- Seals a moulded cover to the rim of a robot's cast arm, against dust leaving the arm. Needed: 1,000 a year.
- Datum: elbow axis, with the tool axis 275 mm ahead.
- Cover's edge: radius 58.9 mm about both axes and 34.4 mm about points 36 mm ahead and 35 mm to each side, joined by long flanks of 1,794 mm radius. Its wall is 2.7 mm.
- The arm's flat rim reaches 3.2 mm inward from that edge, and further at the screws.
- Four screws at 0 and 226 mm, 55.5 mm to each side, in 6 mm bushes that hold the cover 1.3 mm above the rim. The bushes go in from above, through the cover, once it is on.
- The cover comes off for service and goes back on.

With hard bushes fixing a 1.3 mm gap, the gasket only has to fill it. Foam 2 mm thick is squeezed by 0.7 mm, or 35%, which takes up unevenness in the moulded edge without bowing it between the screws.

The strip follows the cover's outline and is 3.2 mm wide: the full 2.7 mm wall bears on it, and it stays on the rim. So narrow a ring would be hard to place alone. It therefore widens to round pads of 7 mm radius at the four screws, with 6.6 mm holes for the bushes. The two pads beside the elbow would reach 1.7 mm past the cover's edge and are trimmed to 1 mm, so little shows; the front two end inside it.

The bushes go in only after the cover, so nothing would hold a loose gasket while the cover comes down, and the narrow strip along the flanks could slip off the rim and leak. The foam therefore has a self-adhesive underside. It is lowered over four headless 6 mm pins, screwed into the cover screws' threads for the moment to centre it. Its backing paper is slit at the four holes, so that it draws off past the pins, one length at a time, as the gasket is stuck down along the rim's inner edge. The gasket stays there when the cover comes off.

It is cut in one piece with a steel rule die, which leaves no joints to leak.

The part in CadQuery (millimetres):

```python
"""Cover gasket."""

import math
import cadquery as cq

OUTER_LENGTH = 275


def both_sides(*points):
    return [(x, side * y) for x, y in points for side in (-1, 1)]


END_R = 64.5
HIP_X = 36
HIP_Y = 35
HIP_R = 40
FLANK_R = 1800
FLUTES_AT = both_sides((0, 55.5), (226, 55.5))
FLUTE_BOSS_R = 7
COVER_INSET = 5.6
COVER_FOAM = 2  # self-adhesive on the underside, z = 0
BUSH_D = 6


def polar(center, r, angle):
    return center[0] + r * math.cos(angle), center[1] + r * math.sin(angle)


def arm_plan(inset):
    """The outer arm from above: round at both ends, widest at the hips, with long curved flanks."""
    rear, hip, nose = (0, 0), (HIP_X, HIP_Y), (OUTER_LENGTH, 0)
    span, a, b = math.dist(hip, nose), FLANK_R - HIP_R, FLANK_R - END_R
    turn = math.acos((span ** 2 + a ** 2 - b ** 2) / (2 * span * a))
    to_flank = math.atan2(nose[1] - hip[1], nose[0] - hip[0]) - turn
    flank = polar(hip, a, to_flank)
    lean = math.atan2(HIP_Y, HIP_X) + math.acos((END_R - HIP_R) / math.dist(rear, hip))
    at_hip = to_flank + math.pi
    at_nose = math.atan2(nose[1] - flank[1], nose[0] - flank[0])
    points = [
        polar(rear, END_R - inset, lean),
        polar(hip, HIP_R - inset, lean),
        polar(hip, HIP_R - inset, (lean + at_hip) / 2),
        polar(hip, HIP_R - inset, at_hip),
        polar(flank, FLANK_R - inset, (at_hip + at_nose) / 2),
        polar(nose, END_R - inset, at_nose),
    ]
    p, q, hip_mid, r, flank_mid, s = points
    p2, q2, hip_mid2, r2, flank_mid2, s2 = [(x, -y) for x, y in points]
    return (
        cq.Workplane("XY")
        .moveTo(*p)
        .lineTo(*q)
        .threePointArc(hip_mid, r)
        .threePointArc(flank_mid, s)
        .threePointArc((OUTER_LENGTH + END_R - inset, 0), s2)
        .threePointArc(flank_mid2, r2)
        .threePointArc(hip_mid2, q2)
        .lineTo(*p2)
        .threePointArc((inset - END_R, 0), p)
        .close()
    )


def cover_gasket():
    bosses = cq.Workplane("XY").pushPoints(FLUTES_AT).circle(FLUTE_BOSS_R).extrude(COVER_FOAM)
    holes = cq.Workplane("XY").pushPoints(FLUTES_AT).circle((BUSH_D + 0.6) / 2).extrude(COVER_FOAM)
    return (
        arm_plan(COVER_INSET).extrude(COVER_FOAM)
        .cut(arm_plan(COVER_INSET + 3.2).extrude(COVER_FOAM))
        .union(bosses)
        .intersect(arm_plan(COVER_INSET - 1).extrude(COVER_FOAM))
        .cut(holes)
    )


result = cover_gasket()
```
